This cover wraps the rear and sides of a round floor robot, takes its knocks against furniture and helps to clamp the upper shell to the chassis. Datum: floor and robot centre, angles anticlockwise from the charging jack, mm.
- Shell beneath: skirt radius 147.3 at z 23.5, narrowing to 146.9 at the shoulder; above it a shoulder falls from z 49.4 at radius 136 by 0.13 per mm outward. A ring stands at radius 136, up to z 51.8.
- Chassis: four screw towers end at z 39, at radius 139.6 and angles 57°, 10°, -66° and -113°. Thread-forming screws of 2.6 mm rise through them, 6.2 mm beyond. The shell has 6.2 mm holes above them.
- Jack: axis radial at z 31.6, for a plug grip of 12 mm.
- Bumper gaps: the cover ends at about 71° and -127° on its outside, and runs about 8° further at the ring, where the bumper's ends sweep forward.
- Outer radius at most 152.
- Quantity: 60,000 a year.

The band must hide the shell's skirt and also hold the shell down, so both jobs go into one ABS injection moulding. Its outside reaches radius 150 at the foot, and its inside clears the skirt by about 0.5 mm. That leaves a wall of 2.1 mm for knocks. The top curves over the shoulder to meet the ring.

Four 5.6 mm bosses reach down through the shell's holes to the towers at z 39. Screws from below then pull band, shell and chassis together, and no head shows from above. The 2.05 mm pilots are 9.8 mm deep, more than the 6.2 mm of thread, and stop short of the visible top.

The ends lean 3 degrees, so the mould's halves can shut along them. The jack's opening is 13 mm wide and faces sideways, so it takes the only side core.

CAD program (build123d, mm):

```python
"""Rear band. The jack's opening looks along x.

A bearing is an angle from the robot's front, which lies toward -x until `body` turns everything to the jack.
"""

from math import copysign, cos, radians, sin, sqrt, tan
from build123d import *

DRAFT = 0.7
ROOT = 0.8
SHUT_OFF = 3
PILOT = 2.05
BOSS = 5.6
SIDES = (-1, 1)  # left, right
RADIUS = 150
TOP = 52
RIM_R = 147.3
BAND_FOOT = 21.3
STEP_X, STEP_Z, HORN_R, HORN_Y = -24, 30, 16, 148  # where the full round of the body gives way to the bumper, and the sweep of that step into the ring
RING_OUT = 136
RING_EDGE = 51.8
SHOULDER_EDGE = 49.7
DECK = 49.4
GAP = 0.4
TOWER_R, TOWER_BEARINGS = 139.6, (95, 142)
TOWER_TOP = 39
JACK_BEARING = 152
JACK_Z = 31.6
JACK_HOLE = 13


def polar(r, bearing, centre=0):
    return centre - r * cos(radians(bearing)), r * sin(radians(bearing))


def both(*points):
    """The points on the left side, then on the right."""
    return [(x, s * y) for s in SIDES for x, y in points]


def facing(bearing, r=0):
    """x points outward on that bearing."""
    return Rot(0, 0, 180 - bearing) * Pos(r, 0)


BAND_SCREWS = both(*[polar(TOWER_R, b) for b in TOWER_BEARINGS])
CHARGER = facing(JACK_BEARING)


def oblong(x0, x1, y0, y1=None, r=0):
    """A rectangle between those edges; with one y, to both sides of the middle."""
    y0, y1 = (-y0, y0) if y1 is None else (y0, y1)
    with BuildSketch() as sketch:
        with Locations(((x0 + x1) / 2, (y0 + y1) / 2)):
            RectangleRounded(abs(x1 - x0), abs(y1 - y0), r) if r else Rectangle(abs(x1 - x0), abs(y1 - y0))
    return sketch.sketch


def centred(length, width, r=0):
    return oblong(-length / 2, length / 2, width / 2, r=r)


def disc(d, x=0, y=0):
    with BuildSketch() as sketch:
        with Locations((x, y)):
            Circle(d / 2)
    return sketch.sketch


def outline(*points, plane=Plane.XY):
    """A closed outline; a point of four numbers is an arc through the first two to the last two, and a third number rounds that corner."""
    plain = [p[:2] if len(p) == 3 else p for p in points]
    pairs = zip(plain, [*plain[1:], plain[0]])
    face = Face(Wire([Edge.make_three_point_arc(a[-2:], b[:2], b[2:]) if len(b) == 4 else Edge.make_line(a[-2:], b) for a, b in pairs]))
    for *corner, r in (p for p in points if len(p) == 3):
        face = face.fillet_2d(r, face.vertices().sort_by_distance(corner)[:1])
    return Sketch([plane * (face if face.normal_at().Z > 0 else -face)])


def turned(*points, arc=360):
    """The outline (r, z) turned about z; a part of a turn is centred on +x."""
    return Solid.revolve(outline(*points, plane=Plane.XZ).face(), arc, Axis.Z).rotate(Axis.Z, -arc / 2 if arc < 360 else -90)


def prism(sketch, z0, z1, draft=DRAFT):
    """The sketch drawn from z0 to z1, up or down, narrowing by the draft as it goes."""
    solids = []
    for face in sketch.faces():
        solid = Solid.extrude(face.moved(Pos(0, 0, z0)), (0, 0, z1 - z0))
        walls = [f for f in solid.faces() if f.bounding_box().size.Z > abs(z1 - z0) / 2]
        solids.append(solid.draft(walls, Plane((0, 0, z0), z_dir=(0, 0, z1 - z0)), draft) if draft else solid)
    return solids[0] if len(solids) == 1 else Part(solids)


def level_edges(shape, z):
    return [edge for edge in shape.edges() if all(abs((edge @ t).Z - z) < 0.001 for t in (0, 0.3, 0.6))]


def roots(shape, z, way):
    """The edges at which walls leave the floor at z, that way along z."""
    return [edge for edge in level_edges(shape, z) if shape.is_inside(edge @ 0.5 + Vector(0, 0, 0.04 * way), 0.02)]


def rooted(wall, z, r):
    """The wall with a fillet round its foot, which stands at z."""
    way = copysign(1, wall.center().Z - z)
    floor = prism(centred(4 * RADIUS, 4 * RADIUS), z, z - way, 0)
    whole = wall.fuse(floor).solid()
    return whole.fillet(r, roots(whole, z, way)).cut(floor).solid()


def pad(sketch, z0, z1, draft=DRAFT, root=0):
    """With a root, the wider end runs into its floor on that radius."""
    add([rooted(solid, z1 if draft < 0 else z0, root) if root else solid for solid in prism(sketch, z0, z1, draft).solids()])


def pilot(d, mouth, end):
    """The hole for a thread-forming screw, with its lead-in."""
    lead = 0.3 if end > mouth else -0.3
    add(turned((0, mouth), (d / 2 + 0.25, mouth), (d / 2, mouth + lead), (d / 2 - 0.01 * abs(end - mouth), end), (0, end)), mode=Mode.SUBTRACT)


def shoulder(r):
    """Height of the cone on which the rear band lies."""
    return DECK - 0.13 * (r - RING_OUT)


def step_plan(x, y=HORN_Y):
    """All that lies ahead of a step at x, whose ends sweep forward from y into the ring."""
    tip, inner, bow = x - HORN_R, y - HORN_R, HORN_R * (1 - sqrt(0.5))
    return outline((-200, -200), (x, -200), (x, -y), (x - bow, -inner - bow, tip, -inner), (tip, inner), (x - bow, inner + bow, x, y), (x, 200), (-200, 200))


def step_x(z):
    """The ends of band and skirt lean forward as they rise."""
    return STEP_X - (z - STEP_Z) * tan(radians(SHUT_OFF))


def before_band(z0, z1):
    return Solid.extrude(step_plan(step_x(z0), HORN_Y - GAP).face().moved(Pos(0, 0, z0)), (step_x(z1) - step_x(z0), 0, z1 - z0))


def jack_opening(length):
    return Solid.make_cone(JACK_HOLE / 2, JACK_HOLE / 2 + 0.02 * length, length, Plane((RIM_R - 0.5, 0, JACK_Z), z_dir=(1, 0, 0)))


edge, inner, body = RING_OUT + 0.3, RIM_R + 0.1, CHARGER.inverse()
with BuildPart() as band:
    with Locations(body):
        add(turned((edge, RING_EDGE), (143.5, 51.3, RADIUS - 0.5, SHOULDER_EDGE), (RADIUS, BAND_FOOT), (inner + 0.5, BAND_FOOT), (inner, shoulder(inner), ROOT), (edge, shoulder(edge)), arc=220))
        add(before_band(0, TOP + 1), mode=Mode.SUBTRACT)
    with Locations(*[body * Pos(at) for at in BAND_SCREWS]):
        pad(disc(BOSS), DECK + 0.3, TOWER_TOP)
        pilot(PILOT, TOWER_TOP, TOWER_TOP + 9.8)
    add(jack_opening(4), mode=Mode.SUBTRACT)

result = band.part
```
